Two steel lids close the top of a drill rig's oil tank, and each needs a seal that survives being opened underground.

- Lid: 480 × 330 with 10 mm corners, 10 thick, flat, painted.
- Tank opening under it: 390 × 250 with 30 mm corners, same centre.
- Twelve M8 bolts. From the centre: 72 and 216 each way along the lid at 145 to either side, and 48 to either side at 216 each way.
- The tank breathes, so pressure stays near 0.05 bar. Mineral oil splashes from below; water and coal dust lie on top.
- The faces are welded plate and not machined.
- It must lie in place by itself while the lid is lowered.
- 120 a year.

With almost no pressure to hold, the seal's real task is to fill the waves of unmachined plate. A flat sheet does that better than a cord, which would need a groove.

It is NBR, which stands mineral oil, 3 mm thick. The bolts squeeze it to about 2.5, a sixth of its thickness, which takes up uneven faces without pushing the rubber out.

The outline is the lid's and the window is the tank's opening, so nothing hangs into the oil and the whole land seals. The land is 40 to 45 wide. Holes of 9 mm leave at least 15 mm of rubber on either side of each bolt. The tank's top is level and the land wide, so the gasket lies still by its own weight while the lid goes on; after that the bolts through it keep it in place. It is cut from sheet in one stroke with a simple knife die.

The part in OpenSCAD (millimetres):

```openscad
// Lid gasket.

$fn = 96;

eps = 0.01;

GASKET_T = 3;
LID_SIZE = [480, 330];
LID_RADIUS = 10;
LID_OPENING = [390, 250];
OPENING_RADIUS = 30;
BOLT_CLEAR = 9;  // M8
LID_BOLTS = concat(
    [for (x = [-216, -72, 72, 216], y = [-145, 145]) [x, y]],
    [for (x = [-216, 216], y = [-48, 48]) [x, y]]
);


module rounded_rectangle(size, radius) {
    offset(r = radius)
        square([size[0] - 2 * radius, size[1] - 2 * radius], center = true);
}


// Through holes
module holes(d, points, depth) {
    for (point = points)
        translate([point[0], point[1], -eps])
            cylinder(d = d, h = depth + 2 * eps);
}


module lid(thick) {
    difference() {
        linear_extrude(height = thick)
            rounded_rectangle(LID_SIZE, LID_RADIUS);
        holes(BOLT_CLEAR, LID_BOLTS, thick);
    }
}


module gasket() {
    difference() {
        lid(GASKET_T);
        translate([0, 0, -eps])
            linear_extrude(height = GASKET_T + 2 * eps)
                rounded_rectangle(LID_OPENING, OPENING_RADIUS);
    }
}


gasket();
```
